In a tamping rammer, this part takes the drive from a centrifugal clutch and passes it to the crank gear at 4,000 rpm, with 6.4 Nm on average and rare peaks of up to 45 Nm on hard ground. Distances run rearward from the leg's axis: a needle bearing for a 15 mm journal at -60 to -48, the crank gear (82 teeth, module 1.5, 20°, profile shift -0.3, 72 mm centre distance) at -27 to -11, a 6205 ball bearing at 26 to 41, a lip seal for 35 mm at 52 to 59, and clutch shoes that swing out to 80 mm diameter at 77 to 94, inside a 90 mm opening. The engine's shaft, which carries the shoes, ends at 69, and the engine's face stands at 98. The connecting rod swings round the part at -7 to 7 and leaves 22 mm free about its axis. Bearing and seal are already in the crankcase when the part goes in from the rear; the gear side is oily, the clutch side must stay dry, and 3,000 are made yearly.

Assembly from the rear settles the teeth: they must pass through the bearing's 25 mm bore. Fourteen teeth of module 1.5 with +0.3 shift measure 24.9 mm over the tips, so they just do. They are 19 mm wide and overlap the gear at both ends.

A 45 Nm peak puts 45 / 0.0105 = 4.3 kN on the teeth along the pitch circle, and 4.3 / cos 20° = 4.6 kN square to their flanks, so the piece is 16MnCr5, forged, turned, hobbed, case hardened to 60 HRC and then ground on both bearing seats and the seal's journal. The 17 mm neck sees about 47 MPa in torsion and, beside the teeth, about 164 MPa in bending (1.82 kN at the ball bearing x 43.5 mm / 482 mm³).

The bearing sits between a 32 mm shoulder and a circlip. Behind it a cone leads the seal's lip onto the 35 mm journal.

The clutch drum is forged in one with the shaft, 80 mm inside and 87 mm outside, with a floor 4 to 5 mm thick. This saves a joint, but a worn drum means a new shaft.

The part in FreeCAD (millimetres):

```python
"""Pinion shaft."""

import math
import FreeCAD as App
import Part
from FreeCAD import Vector

MODULE = 1.5
PINION_TEETH = 14
SHIFT = 0.3
BACKLASH = 0.1
PINION_Y = (-29, -10)
MAIN = (25, 52, 15)
PINION_NEEDLE = (15, 21, 12)
PINION_BEARING_Y = 26
PINION_NEEDLE_Y = -60
SHAFT_CLIP = 23.9
CLIP_W = 1.3
SEAL = (35, 52, 7)
SEAL_Y = 52
DRUM_ID = 80
DRUM_OD = 87
DRUM_Y = (63, 96)


def polar(length, angle):
    return length * math.cos(math.radians(angle)), length * math.sin(math.radians(angle))


def solid_of(profile):
    """Corners (radius, z) revolved about z."""
    corners = [(0, profile[0][1]), *profile, (0, profile[-1][1])]
    points = [Vector(r, 0, z) for r, z in corners]
    face = Part.Face(Part.makePolygon([*points, points[0]]))
    return face.revolve(Vector(0, 0, 0), Vector(0, 0, 1), 360)


def gear(teeth, shift, z, width):
    """Involute teeth at 20 degrees, the first on +x."""
    pitch = MODULE * teeth / 2
    base, tip, root = polar(pitch, 20)[0], pitch + MODULE * (1 + shift), pitch - MODULE * (1.25 - shift)
    thick = MODULE * (math.pi / 2 + 2 * shift * math.tan(math.radians(20))) - BACKLASH

    def involute(r):
        a = math.acos(min(base / r, 1))
        return math.tan(a) - a

    def at(r, side, k):
        half = math.degrees(thick / (2 * pitch) + involute(pitch) - involute(r))
        return Vector(*polar(r, 360 * k / teeth + side * half), z)

    middle = (base + tip) / 2
    outline = []
    for k in range(teeth):
        outline += [
            Part.LineSegment(at(root, -1, k), at(base, -1, k)),
            Part.Arc(at(base, -1, k), at(middle, -1, k), at(tip, -1, k)),
            Part.LineSegment(at(tip, -1, k), at(tip, 1, k)),
            Part.Arc(at(tip, 1, k), at(middle, 1, k), at(base, 1, k)),
            Part.LineSegment(at(base, 1, k), at(root, 1, k)),
            Part.LineSegment(at(root, 1, k), at(root, -1, (k + 1) % teeth)),
        ]
    wire = Part.Wire([curve.toShape() for curve in outline])
    return Part.Face(wire).extrude(Vector(0, 0, width))


def clip_groove(r, floor, z):
    """The groove of a DIN 471 circlip, from z upward."""
    return [(r, z), (floor / 2, z), (floor / 2, z + CLIP_W), (r, z + CLIP_W)]


def bearing_seat(size, z):
    """A k5 seat for a bearing that starts at z, with its circlip groove and shoulder."""
    r = size[0] / 2 + 0.004
    return [(r - 0.6, z - 5), (r, z - 4.4), *clip_groove(r, SHAFT_CLIP, z - CLIP_W), (r, z + size[2]), (16, z + size[2])]


def journal(d, z):
    return [(d / 2 - 1, z), (d / 2 - 0.004, z + 2)]


NECK_R = 8.5
PINION_SHAFT = [
    *journal(PINION_NEEDLE[0], PINION_NEEDLE_Y - 2),
    (PINION_NEEDLE[0] / 2 - 0.004, PINION_NEEDLE_Y + 15),
    (NECK_R, PINION_NEEDLE_Y + 16),
    (NECK_R, PINION_BEARING_Y - 5),
    *bearing_seat(MAIN, PINION_BEARING_Y),
    (16, SEAL_Y - 7),
    (SEAL[0] / 2, SEAL_Y - 3),
    (SEAL[0] / 2, DRUM_Y[0]),
    (DRUM_OD / 2, DRUM_Y[0]),
    (DRUM_OD / 2, DRUM_Y[1]),
]
DRUM_FLOOR = DRUM_Y[0] + 5

result = (
    solid_of(PINION_SHAFT)
    .fuse(gear(PINION_TEETH, SHIFT, PINION_Y[0], PINION_Y[1] - PINION_Y[0]))
    .cut(solid_of([(33, DRUM_FLOOR - 1), (34, DRUM_FLOOR), (DRUM_ID / 2, DRUM_FLOOR), (DRUM_ID / 2, DRUM_Y[1])]))
    .removeSplitter()
)
Part.show(result)
```
